The front face of a small inspection camera holds the lamp board in place and guards the lens.

- It closes a shell 33 x 37.5 with 7 mm corner radii. Holes for 1.4 mm screws are at ±8.4, ±16.8 from the centre.
- The lamp board lies flush with the shell's rim. Its ten LEDs stand in four groups: three at each side, 11.6 from the centre and 3.6 apart; two above and two below, 12 from the centre and 4.8 apart.
- Resistors and solder joints stand up to 0.8 mm high near the board's corners, about (±10.8, ±9.6).
- The lens, 7 mm across with a 120° view, reaches 1.8 mm beyond the rim. It must not touch a wall that the head runs against.
- The lamps give off up to 0.9 W, in air of 40 °C.
- One for each of 100 heads a year.

To guard a lens that stands 1.8 mm proud, the plate is 2 mm thick: the face alone would stop a flat wall with 0.2 mm to spare. The screws' pan heads stand another 1.15 mm proud and meet the wall first. It is printed in PETG, face up, in 0.1 mm layers.

A cross is sunk 0.8 mm into the face, and all the windows lie in it. Their edges are then only 1.2 mm deep and shade less of the light. The lens has a 12 mm square window. The side lamps have windows of 5.8 x 11, the upper and lower ones 12.6 x 5.4.

Four pockets, 0.9 deep, in the back clear the resistors and joints, so the plate rests on the board itself and traps it. They lie outside the cross, where 1.1 mm of wall remains. Four 1.6 mm holes pass the screws.

Heat is the open point. The face may come close to PETG's limit of 70 °C, so it is to be measured on the first head.

The model, in build123d:

```python
"""Bezel. The origin is on the head's tilt axis: the plate's centre is at x = 0, z = 6.5, its back at y = -14.6, and its face looks toward -y."""

from build123d import *

HEAD_W, HEAD_H, HEAD_R, HEAD_MID = 33, 37.5, 7, 6.5
SHELL_T = 14.6
BEZEL_T = 2
BAND_W, CROSS_BAND_H, BAND_T, EDGE = 13.4, 11.6, 1.2, 0.5  # the cross sunk in the bezel, with BAND_T of plate left under it; the face's broken edge
BEZEL_SCREWS = [(sx * 8.4, HEAD_MID + sz * 16.8) for sx in (-1, 1) for sz in (-1, 1)]
TINY_CLEAR = 1.6
LED_X = 11.6
LED_Z = 12
LENS_WINDOW, SIDE_WINDOW, TOP_WINDOW = 12, (5.8, 11), (12.6, 5.4)


def at_y(y):
    """The plane at y, with x and z as its axes. It extrudes toward the front."""
    return Plane.XZ.offset(-y)


def head_outline(plane):
    with BuildSketch(plane) as sketch:
        with Locations((0, HEAD_MID)):
            RectangleRounded(HEAD_W, HEAD_H, HEAD_R)
    return sketch.sketch


with BuildPart() as bezel:
    extrude(head_outline(at_y(-SHELL_T)), amount=BEZEL_T)
    chamfer(bezel.faces().sort_by(Axis.Y)[0].edges(), EDGE)
    with BuildSketch(at_y(-SHELL_T - BAND_T)):
        with Locations((0, HEAD_MID)):
            Rectangle(BAND_W, HEAD_H)
            Rectangle(HEAD_W, CROSS_BAND_H)
    extrude(amount=BEZEL_T, mode=Mode.SUBTRACT)
    with BuildSketch(at_y(-SHELL_T)):
        with Locations((0, HEAD_MID)):
            Rectangle(LENS_WINDOW, LENS_WINDOW)
            with Locations((-LED_X, 0), (LED_X, 0)):
                Rectangle(*SIDE_WINDOW)
            with Locations((0, -LED_Z), (0, LED_Z)):
                Rectangle(*TOP_WINDOW)
        with Locations(*BEZEL_SCREWS):
            Circle(TINY_CLEAR / 2)
    extrude(amount=BEZEL_T, mode=Mode.SUBTRACT)
    with BuildSketch(at_y(-SHELL_T)):  # room for the lamp board's resistors and solder joints
        with Locations((0, HEAD_MID)):
            with GridLocations(21.6, 19.2, 2, 2):
                RectangleRounded(5.6, 6.4, 1)
    extrude(amount=0.9, mode=Mode.SUBTRACT)

result = bezel.part
```
